The robot's wrist body swings between two cheeks of a fork. In one cheek we need a pivot that bears the body and also houses the shaft that drives the tool's twist. All distances run outward along the swing axis from the wrist's centre.

- Cheek: bore 63 from 36.5 to 43, recess 74.5 across from 43, eight M3 threads on 68.5.
- Wrist bearing: 55 × 72 × 9, from 22 to 31, then a 0.5 shim, then a lip seal for a 60 shaft up to 35.5.
- Drive shaft bearings: 15 × 28 × 7 at 25 to 32, and 8 × 16 × 5 at 46.5 to 51.5. Between them a 10 × 16 × 4 seal at 34 to 38.
- A pulley turns from 51.8 on.

The payload puts about 200 N on the wrist bearing. The pivot goes in from outside and must come out again after years in place. 3,000 a year.

Two rotations share one axis here, so the pivot is a stepped sleeve, turned in C45. Steel gives the seal a harder-wearing track than aluminium would.

Outside, the diameters grow from the wrist outward: 55 for the bearing, 60 for the seal, 63 for the cheek, and a 74 flange 4.5 thick. The pivot therefore slides in from outside past everything it meets. The 55 land is 0.02 under size, and low-strength retaining compound holds the ring. The shoulder at 31.5 presses on it through the shim.

Inside, a 28 bore takes the large shaft bearing up to a shoulder at 32. The seal's seat follows, then the small bearing's seat, open to the outside. That seat lies in a nose 26 across, which ends 0.3 short of the pulley.

Eight M3 threads in the flange, one in each gap between the screw holes, push the pivot out when the compound has set. The cheek's 63 bore holds the wrist bearing back, so the bond must shear: even a low-strength compound, at about 7 N/mm² on 1,550 mm², holds with 11 kN. Two M3 screws would push with only about 4 kN. Eight push with about 16 kN, which is enough only if the compound is of that low strength. The pull goes through the bearing's balls, so a new bearing goes in afterwards.

CAD program (build123d, mm):

```python
"""Twist pivot."""

import math
from collections import namedtuple
from build123d import *

LEAD_IN = 0.5
SLIP = 0.04
PRESS = 0.01
CLEAR = {3: 3.4, 4: 4.5, 5: 5.5, 6: 6.6, 8: 9, 10: 11, 16: 18}


def polar(r, angle, at=(0, 0)):
    return at[0] + r * math.cos(math.radians(angle)), at[1] + r * math.sin(math.radians(angle))


def circle_of(count, pcd, first=0, at=(0, 0)):
    return [polar(pcd / 2, first + 360 * k / count, at) for k in range(count)]


def spot(axis, level, at=(0, 0)):
    """The point at that level along an axis; at gives its other two coordinates, in the order x, y, z."""
    k = "XYZ".index(axis[-1])
    return Vector(*at[:k], level, *at[k:])


def way(side):
    return spot(side, -1 if side[0] == "-" else 1)


def facing(side, level, at=(0, 0), spin=0):
    """The place of a round piece whose own z points to that side."""
    return Plane(spot(side, level, at), x_dir=(0, 1, 0) if side[-1] == "X" else (1, 0, 0), z_dir=way(side)).location * Rot(0, 0, spin)


def rod(d, axis, a, b, at=(0, 0), d_end=None):
    plane = Plane(facing(("+" if b > a else "-") + axis[-1], a, at))
    return Solid.make_cone(d / 2, d_end / 2, abs(b - a), plane) if d_end else Solid.make_cylinder(d / 2, abs(b - a), plane)


def outline(points, r=0):
    face = Face(Wire.make_polygon(points))
    return face.fillet_2d(r, face.vertices()) if r else face


def oblong(u0, u1, v0, v1, r=0):
    """A rectangle with round corners, or a slot if r is half its width."""
    if r and min(u1 - u0, v1 - v0) <= 2 * r:
        a, b = Vector(u0 + r, v0 + r), Vector(u1 - r, v1 - r)
        ahead = (b - a).normalized() * r
        left = Vector(-ahead.Y, ahead.X)
        return Face(Wire([Edge.make_line(a - left, b - left), Edge.make_three_point_arc(b - left, b + ahead, b + left),
                          Edge.make_line(b + left, a + left), Edge.make_three_point_arc(a + left, a - ahead, a - left)]))
    return outline([(u0, v0), (u1, v0), (u1, v1), (u0, v1)], r)


def laid(shape, axis, level):
    return Pos(spot(axis, level)) * {"X": Plane.YZ, "Y": Plane.XZ, "Z": Plane.XY}[axis[-1]].location * shape


def prism(face, axis, a, b, draft=0, edge=0):
    """A face drawn from level a to level b, narrowing by draft, with its far edge rounded."""
    face, run = laid(face, axis, a), spot(axis, b - a)
    face = face if face.normal_at().dot(run) > 0 else -face
    solid = Solid.extrude_taper(face, run, draft) if draft else Solid.extrude(face, run)
    return solid.fillet(edge, solid.faces().sort_by(Axis((0, 0, 0), run))[-1].edges()) if edge else solid


def spun(profile):
    """A solid of revolution about z from (diameter, z) corners; a third number rounds the corner."""
    face = outline([(d / 2, z) for d, z, *_ in profile])
    for d, z, r in (corner for corner in profile if len(corner) == 3):
        face = face.fillet_2d(r, [face.vertices().sort_by_distance((d / 2, z))[0]])
    return Solid.revolve(Plane.XZ.location * face, 360, Axis.Z)


Pocket = namedtuple("Pocket", "name side box r top floor tilt", defaults=(None,))  # box is (u0, u1, v0, v1)
LeadIn = namedtuple("LeadIn", "name side at d top tilt", defaults=(None,))  # of a seat that is bored from the other side
Holes = namedtuple("Holes", "name side points d top depth kind tilt", defaults=("drill", None))  # drill, blind, flat, ream, tap, tap through


def removed(cut):
    """The solids that a machined feature takes away."""
    out = -1 if cut.side[0] == "-" else 1
    if isinstance(cut, Holes) and cut.kind == "blind":
        solids = [facing(cut.side, cut.top, at) * spun([(0, -cut.depth - 0.3 * cut.d), (cut.d, -cut.depth), (cut.d, 0), (0, 0)]) for at in cut.points]
    elif isinstance(cut, Holes):
        solids = [rod(cut.d, cut.side, cut.top, cut.top - out * cut.depth, at) for at in cut.points]
    elif isinstance(cut, LeadIn):
        solids = [rod(cut.d + 2 * LEAD_IN, cut.side, cut.top, cut.top - out * LEAD_IN, cut.at, d_end=cut.d)]
    elif isinstance(cut, Pocket):
        solids = [prism(oblong(*cut.box, cut.r), cut.side, cut.top, cut.floor)]
    else:
        deep = abs(cut.top - cut.floor)
        mouth = [(cut.d, -LEAD_IN), (cut.d + 2 * LEAD_IN, 0)] if cut.fit and not cut.sharp else [(cut.d, 0)]
        solids = [facing(cut.side, cut.top, cut.at) * spun([(0, -deep), (cut.d, -deep), *mouth, (0, 0)])]
    return [Rot(*cut.tilt).inverse() * solid for solid in solids] if cut.tilt else solids


def machine(cuts):
    """Takes the features from the part that is being built."""
    for cut in cuts:
        add(removed(cut), mode=Mode.SUBTRACT, clean=False)


def turned(points, angle, at=(0, 0)):
    return [polar(math.hypot(u, v), math.degrees(math.atan2(v, u)) + angle, at) for u, v in points]


FORK_HALF = 36.5
PIVOT_D, PIVOT_FLANGE_D, PIVOT_SEAT, PIVOT_FACE, PIVOT_SCREWS = 63, 74, 43, 47.5, circle_of(8, 68.5, 22.5)
WRIST_HALF = FORK_HALF - 1
PIVOT_BEARING = (55, 72, 9)
SHAFT_BEARING = (15, 28, 7)
SMALL_BEARING = (8, 16, 5)
BEND_SEAL = (60, PIVOT_BEARING[1], 4)
PIVOT_SHIM = 0.5
BEND_SEAL_SEAT = WRIST_HALF - BEND_SEAL[2]  # outside each bearing a lip seal keeps the grease in and the grit out
PIVOT_END, BEARING_SEAT = BEND_SEAL_SEAT - PIVOT_SHIM - PIVOT_BEARING[2], 25  # the inner faces of the wrist bearing, and of the drive shaft's large one
SPLINE_SEAT = 41
SPLINE_TOP = SPLINE_SEAT + 6
Turned = namedtuple("Turned", "outer inner cuts", defaults=((), ()))
BREAK = 0.3  # chamfer at every outside corner, as a lead-in


def chamfered(lands, inward):
    """The corners of a row of lands, with each corner that stands out broken. inward: 1 for an outside, -1 for a bore."""
    points = []
    for k, (d, a, b) in enumerate(lands):
        before, after = (k == 0 or (d - lands[k - 1][0]) * inward > 1), (k == len(lands) - 1 or (d - lands[k + 1][0]) * inward > 1)
        edge = min(BREAK, (b - a) / 3)
        points += [(d - 2 * edge * inward, a), (d, a + edge)] if before else [(d, a)]
        points += [(d, b - edge), (d - 2 * edge * inward, b)] if after else [(d, b)]
    return points


def half_section(piece):
    bore = chamfered(piece.inner, -1) if piece.inner else [(0, piece.outer[0][1]), (0, piece.outer[-1][2])]
    return outline([(d / 2, z) for d, z in chamfered(piece.outer, 1) + bore[::-1]])


SMALL_SEAT = SPLINE_TOP - 0.5
SMALL_SEAL = (10, 16, 4)
SMALL_FACE, LARGE_SEAT = SMALL_SEAT + SMALL_BEARING[2], BEARING_SEAT + SHAFT_BEARING[2]
PIVOT_OUTSIDE = [(PIVOT_BEARING[0] - SLIP / 2, PIVOT_END, BEND_SEAL_SEAT), (BEND_SEAL[0], BEND_SEAL_SEAT, FORK_HALF), (PIVOT_D - SLIP, FORK_HALF, PIVOT_SEAT),
                 (PIVOT_FLANGE_D, PIVOT_SEAT, PIVOT_FACE)]  # slides into its bearing, where low-strength retaining compound holds it
PIVOT_HOLES = [Holes("screw holes", "+Z", PIVOT_SCREWS, CLEAR[3], PIVOT_FACE, PIVOT_FACE - PIVOT_SEAT),
               Holes("jacking threads", "+Z", turned(PIVOT_SCREWS, 22.5), 3, PIVOT_FACE, PIVOT_FACE - PIVOT_SEAT, "tap through")]  # one in each gap, as it takes them all to shear the compound
SEAL_SEAT = LARGE_SEAT + 2 + SMALL_SEAL[2]


def bevel_bores(mouth, large, small):
    """The seats of the drive shaft's two bearings, with those diameters, and of the seal between them."""
    return [(large, mouth, LARGE_SEAT), (23, LARGE_SEAT, LARGE_SEAT + 2), (SMALL_SEAL[1], LARGE_SEAT + 2, SEAL_SEAT), (13.5, SEAL_SEAT, SMALL_SEAT), (small, SMALL_SEAT, SMALL_FACE)]


TWIST_PIVOT = Turned([*PIVOT_OUTSIDE, (26, PIVOT_FACE, SMALL_FACE)], bevel_bores(PIVOT_END, SHAFT_BEARING[1] - PRESS, SMALL_BEARING[1] - PRESS), PIVOT_HOLES)
piece = TWIST_PIVOT
hollows = None

with BuildPart() as part:
    with BuildSketch(Plane.XZ):
        add(half_section(piece))
    revolve(axis=Axis.Z)
    if hollows:
        add(hollows, mode=Mode.SUBTRACT)
    machine(piece.cuts)

result = part.part
```
